Long guards are wanted for both sides of a small linear stage, to keep chips off its rails. One design should serve both sides. Datum: the stage's outer side plane, its underside, and the middle of its stroke. Sizes in mm.
- Base: side face 1.7 inward, up to height 6, with M2.5 threads at x 0 and ±66.5, height 3.4.
- Free length between the end parts: 166.5, from x -83 to 83.5.
- Moving carriage: a wing 1.7 inward, up to height 30.0; above that its side is 5.5 inward. Its load face is at 33.4 and must stay the highest.
- Bellows over the rails: edge 2.5 inward, tops just under 30. The guard should overlap that edge.
- Nothing may stand out beyond the side plane.
- No load but handling; 800 a year.

One section along the whole length suits an extrusion, sawn to 165 mm. It needs no bending, and 6063-T6 gives thin walls and a good surface for anodising. The hole pattern is symmetrical, so the same piece turned round fits the other side.

The wall is 1.2 mm, which leaves 0.5 mm to the carriage's wing. At the top a lip reaches 4.7 mm inward: it covers the bellows' edge by 2.2 mm and stops 0.8 mm short of the carriage. Its underside is at 30.5, clear of the wing, and its top at 31.7, below the load face.

The foot is thicker, 1.7 mm, and fills the space to the base. It needs that for flush screws: a 5.5 mm countersink over a 3.1 mm hole is 1.2 mm deep and would use up the thin wall. The bottom edge starts 0.3 mm up, off the mounting surface. Two shallow lines run along the outside.

The part in CadQuery (millimetres):

```python
"""Side cover."""

import cadquery as cq

BODY_L = 167
MID_X = 84.5  # middle of the stroke
CLEAR = {2: 2.4, 2.5: 3.1, 3: 3.4, 4: 4.5}
COVER_L, COVER_Z0, COVER_TOP = 2 * (BODY_L - MID_X), 0.3, 31.7
COVER_R, COVER_LIP = 1.8, 4.7
COVER_WALL, COVER_FOOT_T, COVER_FOOT_H = 1.2, 1.7, 6
COVER_LINES, LINE_W, LINE_DEPTH = (16.4, 26.3), 0.5, 0.15
COVER_SCREW_PITCH, SKIN_SCREW_Z = 66.5, 3.4
SKIN_SCREW_D = 2.5
SKIN_SINK_D = 5.5
COVER_XS = [k * COVER_SCREW_PITCH for k in (-1, 0, 1)]


def cover_outline():
    """Corners (y, z, radius) of the near cover's section: its outside lies at y = 0 and its lip points to +y."""
    under, step = COVER_TOP - COVER_WALL, COVER_FOOT_T - COVER_WALL
    lines = [(y, z + dz, 0) for z in reversed(COVER_LINES) for y, dz in ((0, LINE_W / 2), (LINE_DEPTH, 0), (0, -LINE_W / 2))]
    return [(0, COVER_Z0, 0), (COVER_FOOT_T, COVER_Z0, 0), (COVER_FOOT_T, COVER_FOOT_H, 0), (COVER_WALL, COVER_FOOT_H + step, 0),
            (COVER_WALL, under, COVER_R - COVER_WALL), (COVER_LIP, under, 0.4), (COVER_LIP, COVER_TOP, 0.4), (0, COVER_TOP, COVER_R), *lines]


corners = cover_outline()
cover = (
    cq.Workplane("YZ")
    .workplane(offset=-COVER_L / 2)
    .polyline([corner[:2] for corner in corners])
    .close()
    .extrude(COVER_L)
)
for y, z, radius in corners:
    if radius:
        cover = cover.edges("|X").edges(cq.selectors.NearestToPointSelector((0, y, z))).fillet(radius)

cover = (
    cover.copyWorkplane(cq.Workplane("XZ"))
    .pushPoints([(x, SKIN_SCREW_Z) for x in COVER_XS])
    .cskHole(CLEAR[SKIN_SCREW_D], SKIN_SINK_D, 90)
)

result = cover
```
